Please design the vessel of a single-use 1.5 mL sample tube with a conical end; 20 million a year. Depths are from its rim.

- **Cap:** right-hand, single-start thread, 11.1 × 2 mm, 15° flanks, crest 10.3 mm, lying 0.6 to 4.05 mm deep when closed. The skirt ends at 5.05 mm. It must engage for 1¼ turns.
- **Cap's plug:** 8.47 mm across at 1.0 mm, tapering to 7.8 mm at 2.0 mm. It must seal in the bore. The 1.5 mL stays below it.
- **Washer:** presses on the rim between 8.5 and 10.0 mm diameter with up to 90 N.
- **Racks and rotors:** the tube hangs in holes of 11.0 to 11.6 mm, 40 mm deep. Overall depth at most 48 mm.
- **Tether loop:** 10 mm bore, 1 mm thick, to be held just below the hanging support.

Rotor pockets (11.0 mm) share 560 N between wall and edge. It sees −196 to 121 °C, ethanol and bleach, and a pipette must reach the last drop.

Heat, chemicals and volume point to injection-moulded medical polypropylene, gated at the tip. Two splits release the outside features, and about 0.5° of draft frees bore and barrel.

The bore is 8.4 mm below a 0.5 mm lead-in, which gives the plug 0.08 mm of interference. It narrows to 7.9 mm above the cone, and 1.67 mL fits below the plug in a 44 mm tube. The floor is rounded inside, for the pipette.

The neck is 10.1 mm, 0.1 mm a side inside the cap's thread crest. Its own thread runs 2.8 turns from inside the flange and stops about 0.7 mm short of the rim, leaving a plain pilot.

A 12.7 × 1.2 mm flange hangs the tube, overlapping an 11.6 mm hole by 0.55 mm a side when centred. Below it, a 9.9 × 1.2 mm groove takes the loop and a ramped 10.8 mm bead retains it. All 560 N, 0.55 mm out from the groove, would bend the flange to 41 MPa, past yield: the pocket wall must help.

CAD program (FreeCAD, mm):

```python
"""Tube. Z runs up from the outside of the tip; the rim, from which the brief gives depths, is at Z = 44."""

import math
import FreeCAD as App
import Part
from FreeCAD import Vector

TUBE_H = 44
TIP_D, TIP_R = 3.4, 0.9
CONE_D, CONE_H = 10, 18
SEAM_H, SEAM_PROUD = 0.4, 0.05  # the fine ridge where barrel and cone meet
BARREL_D = 10.3
BEAD_D, BEAD_Z, BEAD_H, BEAD_LAND = 10.8, 34.4, 0.8, 0.2
GROOVE_D = 9.9
FLANGE_D, FLANGE_Z, FLANGE_H = 12.7, 36.4, 1.2
NECK_D, MOUTH_D = 10.1, 8.4
BORE_D, BORE_Z = 7.9, 17
FLOOR_D, FLOOR_Z, FLOOR_R = 2.6, 1.1, 0.9
EDGE, ROOT_R = 0.15, 0.2
LEAD_IN = 0.5  # depth of the chamfer in the mouth
THREAD_D, PITCH = 11.1, 2
CREST_W, CREST_R, FLANK = 0.7, 0.05, 15
THREAD_Z, NECK_TURNS = 37.2, 2.8  # it starts inside the flange and ends under a plain pilot
NECK_Z = FLANGE_Z + FLANGE_H


def profile(points, radii):
    """The face through these (x, z) points, its corners rounded by the radii given for them."""
    corners = [Vector(x, 0, z) for x, z in points]
    edges, ends = [], []
    for i, corner in enumerate(corners):
        radius = radii.get(points[i], 0)
        back = (corners[i - 1] - corner).normalize()
        ahead = (corners[(i + 1) % len(corners)] - corner).normalize()
        half = back.getAngle(ahead) / 2
        reach = radius / math.tan(half)
        start, end = corner + back * reach, corner + ahead * reach
        if ends:
            edges.append(Part.LineSegment(ends[-1], start).toShape())
        if radius:
            middle = corner + (back + ahead).normalize() * (radius / math.sin(half) - radius)
            edges.append(Part.Arc(start, middle, end).toShape())
        ends += [start, end]
    edges.append(Part.LineSegment(ends[-1], ends[0]).toShape())
    return Part.Face(Part.Wire(edges))


def neck_ridge():
    """The neck's thread with rounded starts, rising from +X."""
    foot, crest = NECK_D / 2 - EDGE, THREAD_D / 2
    half = CREST_W / 2 + (crest - foot) * math.tan(math.radians(FLANK))
    land = (crest, -CREST_W / 2), (crest, CREST_W / 2)
    section = profile([(foot, -half), *land, (foot, half)], dict.fromkeys(land, CREST_R))
    path = Part.makeHelix(PITCH, PITCH * NECK_TURNS, NECK_D / 2)
    thread = Part.Wire(path.Edges).makePipeShell([section.OuterWire], True, True)
    for turn, way in ((0, -1), (NECK_TURNS, 1)):
        end = App.Placement(Vector(0, 0, PITCH * turn), App.Rotation(Vector(0, 0, 1), 360 * turn))
        start = section.revolve(Vector(foot, 0, 0), Vector(0, 0, way), 90)
        thread = thread.fuse(start.transformed(end.toMatrix())).removeSplitter()
    return thread


bead_top = BEAD_Z + BEAD_H
tip, floor = (TIP_D / 2, 0), (FLOOR_D / 2, FLOOR_Z)
seam = (CONE_D / 2 + SEAM_PROUD, CONE_H), (CONE_D / 2, CONE_H + SEAM_H)
bead = (BARREL_D / 2, BEAD_Z), (BEAD_D / 2, bead_top - BEAD_LAND), (BEAD_D / 2, bead_top)
groove = (GROOVE_D / 2, bead_top), (GROOVE_D / 2, FLANGE_Z)
flange = (FLANGE_D / 2, FLANGE_Z), (FLANGE_D / 2, NECK_Z)
neck, rim = (NECK_D / 2, NECK_Z), (NECK_D / 2, TUBE_H)
mouth = (MOUTH_D / 2 + EDGE, TUBE_H), (MOUTH_D / 2, TUBE_H - LEAD_IN)

# The wall, up the outside and down the bore
radii = {tip: TIP_R, floor: FLOOR_R}
radii.update(dict.fromkeys((*groove, neck), ROOT_R))
radii.update(dict.fromkeys((*flange, rim), EDGE))
wall = profile([(0, 0), tip, *seam, *bead, *groove, *flange, neck, rim, *mouth,
                (BORE_D / 2, BORE_Z), floor, (0, FLOOR_Z)], radii)
tube = wall.revolve(Vector(0, 0, 0), Vector(0, 0, 1), 360)
# Outside thread
tube = tube.fuse(neck_ridge().translated(Vector(0, 0, THREAD_Z))).removeSplitter()

result = tube
Part.show(result)
```
